This shaft drives one wheel of a robot and carries its weight.

Positions run outward from the gearbox's mounting face.
- Gearbox: hollow shaft, bore 20 mm, from −63 to −5, with a key 6 × 6 × 32 centred at −32.
- Two bearings, bore 25 and 15 wide, at 3 to 18 and 37 to 52, with a spacer between. The outer one needs a shoulder at 52. A DIN 471 ring, 25 × 1.2, holds the inner one at 3.
- Shaft seal: runs on 32 mm, from 52 to 59.
- Wheel hub: bore 25, from 60 to 116, with a key 8 × 7 × 40 centred at 88. An M10 screw and a washer clamp it from outside.
- Load: 1.03 kN across the shaft at 88. Torque 27 N·m, 80 at peak, in both directions.
- Grit and water outside the seal.
- 400 a year.

Torque sizes the thin end: 80 N·m on 20 mm gives 80,000 / 1,571 = 51 MPa before the keyway's notch. Bending at the outer bearing is 1.03 kN × 43.5 mm = 45 N·m, or 29 MPa on 25 mm. C45 carries both with room for reversals. It is turned, and its seats are ground. Left sharp, the inner corners at −1, 52 and 60 would all be notches, and a grinding wheel couldn't finish the last two. So the corner at −1 has a radius of 1 mm, and the seats end at 52 and at 60 in undercuts DIN 509 F 0.6 × 0.3: 0.3 mm deep and 2.5 wide with a 0.6 mm radius. They also cut 0.2 mm into the collar's faces, which keeps the radius clear of the hub's edge. The undercut at 52 leaves 24.4 mm, and 1.03 kN × 38.5 mm = 40 N·m bends it with 28 MPa, no more than the bearing's seat.

One collar, 32 mm across and 8 long, does two jobs: its inner face is the bearing's shoulder, and its ground rim is the seal's track. It ends at 60, where the hub bears. But C45 as turned is under 20 HRC, and a seal with grit outside needs a track of about 55: the lip would wear a groove into a plain rim and leak. So the rim is induction hardened to 55 HRC, about 1 mm deep, before it is ground. The undercuts lie deeper, and stay tough.

The bearing seat is 25.01 mm for a light press. The hub seat is 24.98 and the gearbox end 19.98, so that wheel and gearbox slide on. The shaft stops at 115, 1 mm inside the hub's face, so the washer presses on the hub and not on the shaft. Keyways are 4 and 3.5 mm deep, on the same side.

The part in CadQuery (millimetres):

```python
"""Stub axle."""

import cadquery as cq

TRACK = 480
RAIL_X = 190
HUB_L = 56
AXLE_D = 25
BEARING_W = 15
SEAT_FIT = 0.01  # the bearing seat is so far over size, k6; the hub and gearbox seats are twice as far under, to slide in H7 bores
HOUSING_FLANGE = (112, 18)
SPIGOT_H, SPACER_L, COLLAR_D, COLLAR_L, STUB_D, STUB_L = 3, 19, 32, 8, 20, 58  # the collar's rim is induction hardened to 55 HRC, then ground
GROOVE_D = 23.9
GROOVE_W = 1.3
WHEEL_KEY, STUB_KEY = (40, 8, 7, 4), (32, 6, 6, 3.5)  # DIN 6885 A: length, width, height, depth in the shaft
AXLE_THREAD = 24
LEAD_IN = 0.5
UNDERCUT = (0.3, 2.5, 0.2, 2.1, 0.6)  # DIN 509 F 0.6 x 0.3: depth and width in the seat, depth and height in the shoulder, radius
STUB_R = 1  # in the corner between gearbox end and bearing seat
TUBE = 40
PITCH = {3: 0.5, 4: 0.7, 5: 0.8, 6: 1, 8: 1.25, 10: 1.5, 12: 1.75}

BRACKET_X = RAIL_X - TUBE / 2
HOUSING_X = BRACKET_X - HOUSING_FLANGE[1]  # the gearbox's mounting face, from the robot's middle; z = 0 of the shaft
COLLAR_Z = SPIGOT_H + 2 * BEARING_W + SPACER_L
HUB_Z = TRACK / 2 - HUB_L / 2 - HOUSING_X
AXLE_END = HUB_Z + HUB_L - 1  # short of the hub's face, so that the washer clamps the wheel
WHEEL_KEY_Z, STUB_KEY_Z = HUB_Z + HUB_L / 2, -STUB_L / 2 - SPIGOT_H


def blind_thread(body, d, depth):
    """The room of a tapped hole in the top face: the thread, then three pitches of the drilled core."""
    top = body.faces(">Z").workplane(origin=(0, 0, AXLE_END))
    return top.cboreHole(d - PITCH[d], d, depth, depth + 3 * PITCH[d])


def keyway(key, z, shaft_d):
    """The place of a key: on the floor of its keyway, on the +x side of the shaft."""
    return (shaft_d / 2 - key[3], 0, z)


KEYWAYS = [(WHEEL_KEY, keyway(WHEEL_KEY, WHEEL_KEY_Z, AXLE_D)), (STUB_KEY, keyway(STUB_KEY, STUB_KEY_Z, STUB_D))]
STUB_END, SEAT_START = -STUB_L - SPIGOT_H, -2 * LEAD_IN
STUB_FIT, SEAT_D, HUB_FIT = STUB_D - 2 * SEAT_FIT, AXLE_D + SEAT_FIT, AXLE_D - 2 * SEAT_FIT


def undercut(r, z, way):
    """The corners of an undercut, from a seat of radius r to its shoulder at z; the seat lies above (1) or below (-1) the shoulder."""
    deep, wide, sunk, high, _ = UNDERCUT
    floor, back = r - deep, z - way * sunk
    return [(r, z + way * wide), (floor, z + way * (wide - 4 * deep)), (floor, back), (floor + high - 7 * sunk, back), (floor + high, z)]


def make_stub_axle():
    stub, seat, collar, hub, c = STUB_FIT / 2, SEAT_D / 2, COLLAR_D / 2, HUB_FIT / 2, LEAD_IN
    inner, outer = undercut(seat, COLLAR_Z, -1), undercut(hub, COLLAR_Z + COLLAR_L, 1)
    groove = [(seat, SPIGOT_H - GROOVE_W), (GROOVE_D / 2, SPIGOT_H - GROOVE_W), (GROOVE_D / 2, SPIGOT_H), (seat, SPIGOT_H)]
    points = [
        (0, STUB_END), (stub - c, STUB_END), (stub, STUB_END + c), (stub, SEAT_START),
        (seat - c, SEAT_START), (seat, SEAT_START + c), *groove, *inner,
        (collar - c, COLLAR_Z), (collar, COLLAR_Z + 3 * c), (collar, COLLAR_Z + COLLAR_L), *outer[::-1],
        (hub, AXLE_END - c), (hub - c, AXLE_END), (0, AXLE_END),
    ]
    section = cq.Sketch().polygon([*points, points[0]])
    for corner, radius in ((inner[2], UNDERCUT[-1]), (outer[2], UNDERCUT[-1]), ((stub, SEAT_START), STUB_R)):
        section = section.reset().vertices(cq.selectors.NearestToPointSelector((*corner, 0))).fillet(radius)
    axle = cq.Workplane("XZ").placeSketch(section.reset()).revolve(360, (0, 0, 0), (0, 1, 0))
    for (length, width, height, _), place in KEYWAYS:
        axle = axle.cut(cq.Workplane("YZ", origin=place).slot2D(length, width, 90).extrude(height))
    return blind_thread(axle, 10, AXLE_THREAD)


result = make_stub_axle()
```
